This body holds the power limiter on the housing's rear face. Datum: centre of the 45 mm window there; (right, up) in mm, seen from behind.

- **Housing:** M8 threads at (±46, -14) and (±46, 23). Delivery oil at (-35, 8), control oil at (60, -2), both in 10 mm ring seats. The window carries case oil, 4 bar.
- **Rocker:** 33.6 high, 31.5 wide, square-cornered, centred on the window. Upright pin 6 x 60 at -10.4, 9 behind the face. An 8 mm finger reaches 36 further back at height 8 and swings 2.
- **Spool:** 8 mm, crosswise, 41 behind the face at height 8. Head seat at -58, delivery port -35, outlet -50; M22 x 1.5 bonnet against -74.
- **Pressure valve behind:** delivery, control, outlet (-50, 8), drains (-8, 5) and (6, -2); M8 screws at (-19, 16) and (33, 16).

The port block begins 35 below datum. Oil reaches 350 bar. 1,200 a year.

Every passage here can be a straight drilling, so the body is milled from ductile iron bar and needs no pattern. The 8 mm spool bore is honed, as the spool seals by its fit.

- **Pocket 40 x 34 x 18 mm.** It is wider than the rocker so that its 5 mm corner radii miss the rocker's square corners. An 18 mm bore behind it gives the finger room.
- **Foot 79 mm high, 19 mm thick.** The window's ring groove, 58 mm across, reaches 29 mm below the centre, and the pin with its screw plug needs 46 mm above. The foot ends 2 mm above the port block. Behind it, 58 mm of height is enough.
- **Galleries.** The outlet drilling crosses the spool bore, so its pressure acts on both sides of the spool. Both drains open into the rocker's space and so reach the case.
- **Four through holes for M8 screws.** At 350 bar the two ring seats push the body off with 2 x 78.5 mm² x 35 = 5.5 kN. Case oil inside the window's 58 mm ring adds 2,642 mm² x 0.4 = 1.1 kN, so the screws hold 6.6 kN.

The model, in CadQuery:

```python
"""Power valve body.

x runs back from the pump's flange face; y (right) and z (up) count from the shaft's axis.
The brief's datum, the window's centre, is at (262, 0, 142).
"""

from math import radians, sin, tan
import cadquery as cq

X, Z = cq.Vector(1, 0, 0), cq.Vector(0, 0, 1)
SIDES = (-1, 1)
RING_SEAT = (10, 1.5)  # O-ring 6 x 2 where a gallery crosses a joint
HOUSING_L = 262
SWASH = 15
ARM_L = 80
THROW = ARM_L * sin(radians(SWASH / 2))  # the rocker's pin and finger lie this far left of the window's centre
GALLERY_Y = 60
GALLERY_D = 5
CONTROL_Z = 140
VALVE_Y, VALVE_BOTTOM, VALVE_TOP, VALVE_REAR = 74, 118, 176, 330
FOOT_BOTTOM, FOOT_TOP, FOOT_REAR = 109, 188, 281
POWER_X = 303
SPOOL_Z = 150
POWER_SPOOL_D = 8
SPOOL_SEAT = -58
P_Y = -35
LINK_Y = -50
POWER_PORT = 4
LEAK_Y = -8
LEAK_Z = 147
BLEED_Y = 6
ROCKER_X = 271
WINDOW_Z = 142
POCKET_W = 40
POCKET_H = 34
POCKET_DEPTH = 18
POCKET_R = 5
WINDOW_GROOVE = (52, 58, 1.5)  # O-ring 54 x 2
TIP_R = 4
ROCKER_PIN_D = 6
BONNET_THREAD = 22
DRILL_POINT = tan(radians(20)) / 2


def drill(at, along, d, depth):
    """A drilled hole with its pointed end."""
    at = cq.Vector(*at)
    shank = cq.Solid.makeCylinder(d / 2, depth, at, along)
    point = cq.Solid.makeCone(d / 2, 0, d * DRILL_POINT, at + along * depth, along)
    return cq.Workplane(obj=shank).union(cq.Workplane(obj=point))


def tapped(at, along, d, thread, pitch):
    core = drill(at, along, d - pitch, thread + 3 * pitch)
    return core.union(cq.Workplane(obj=cq.Solid.makeCylinder(d / 2, thread, cq.Vector(*at), along)))


VALVE_SCREWS = [(y * 46, z) for y in SIDES for z in (128, 165)]
VALVE_L, VALVE_SINK = VALVE_REAR - HOUSING_L, 10
CUTOFF_SCREWS = [(-19, SPOOL_Z + 8), (33, SPOOL_Z + 8)]
ROCKER_PIN_Z = 118

# Side view of the valve body with its taller foot
body = (
    cq.Workplane("XZ")
    .polyline([
        (HOUSING_L, FOOT_BOTTOM), (FOOT_REAR, FOOT_BOTTOM),
        (FOOT_REAR, VALVE_BOTTOM), (VALVE_REAR, VALVE_BOTTOM),
        (VALVE_REAR, VALVE_TOP), (FOOT_REAR, VALVE_TOP),
        (FOOT_REAR, FOOT_TOP), (HOUSING_L, FOOT_TOP),
    ])
    .close()
    .extrude(VALVE_Y, both=True)
)

# Window to the housing, with its ring groove
window = cq.Workplane("YZ", origin=(HOUSING_L, 0, WINDOW_Z))
pocket = window.rect(POCKET_W, POCKET_H).extrude(POCKET_DEPTH).edges("|X").fillet(POCKET_R)
groove_bore, groove_d, groove_w = WINDOW_GROOVE
groove = window.circle(groove_d / 2).circle(groove_bore / 2).extrude(groove_w)
body = body.cut(pocket).cut(groove)

# Room for the rocker's finger
front = cq.Workplane("YZ", origin=(HOUSING_L, 0, 0))
body = body.cut(front.center(-THROW, SPOOL_Z).circle(9).extrude(POWER_X + TIP_R + 2 - HOUSING_L))

# Galleries from the front and the rear
body = body.cut(drill((HOUSING_L, P_Y, SPOOL_Z), X, POWER_PORT, POWER_X - HOUSING_L))
body = body.cut(drill((HOUSING_L, GALLERY_Y, CONTROL_Z), X, POWER_PORT, VALVE_L + 1))
REAR_PORTS = [
    (P_Y, SPOOL_Z, POWER_PORT, VALVE_REAR - POWER_X),
    (LINK_Y, SPOOL_Z, POWER_PORT, VALVE_REAR - POWER_X + POWER_SPOOL_D / 2),
    # To the case: the pressure valve's spring chamber, and the bleed of the control pressure
    (LEAK_Y, LEAK_Z, POWER_PORT, VALVE_REAR - POWER_X - TIP_R),
    (BLEED_Y, CONTROL_Z, GALLERY_D, VALVE_L - POCKET_DEPTH + 1),
]
# The link crosses the bore, to balance the spool
REAR_PORTS[1] = (LINK_Y, SPOOL_Z, POWER_PORT, VALVE_REAR - POWER_X + POWER_SPOOL_D)
for y, z, d, depth in REAR_PORTS:
    body = body.cut(drill((VALVE_REAR, y, z), -X, d, depth))

rear = cq.Workplane("YZ", origin=(VALVE_REAR, 0, 0))
seats = [(GALLERY_Y, CONTROL_Z)] + [(y, z) for y, z, d, depth in REAR_PORTS]
body = body.cut(rear.pushPoints(seats).circle(RING_SEAT[0] / 2).extrude(-RING_SEAT[1]))

# Screws
body = body.cut(rear.pushPoints(VALVE_SCREWS).circle(9 / 2).extrude(-VALVE_L - 1))
body = body.cut(rear.pushPoints(VALVE_SCREWS).circle(14 / 2).extrude(-VALVE_SINK))
for y, z in CUTOFF_SCREWS:
    body = body.cut(tapped((VALVE_REAR, y, z), -X, 8, 13, 1.25))

# Spool bore and its threaded chamber
chamber = VALVE_Y + SPOOL_SEAT
spool = cq.Workplane("XZ", origin=(POWER_X, -VALVE_Y, SPOOL_Z))
body = body.cut(spool.circle((BONNET_THREAD - 1.5) / 2).extrude(-chamber))
body = body.cut(spool.circle(BONNET_THREAD / 2).extrude(-(chamber - 2.25)))
body = body.cut(spool.circle(POWER_SPOOL_D / 2).extrude(-(VALVE_Y - THROW)))

# Rocker pin, under its tapped port
pivot = (ROCKER_X, -THROW, FOOT_TOP)
body = body.cut(tapped(pivot, -Z, 8, 10, 1))
body = body.cut(drill(pivot, -Z, ROCKER_PIN_D, FOOT_TOP - ROCKER_PIN_Z))

result = body
```
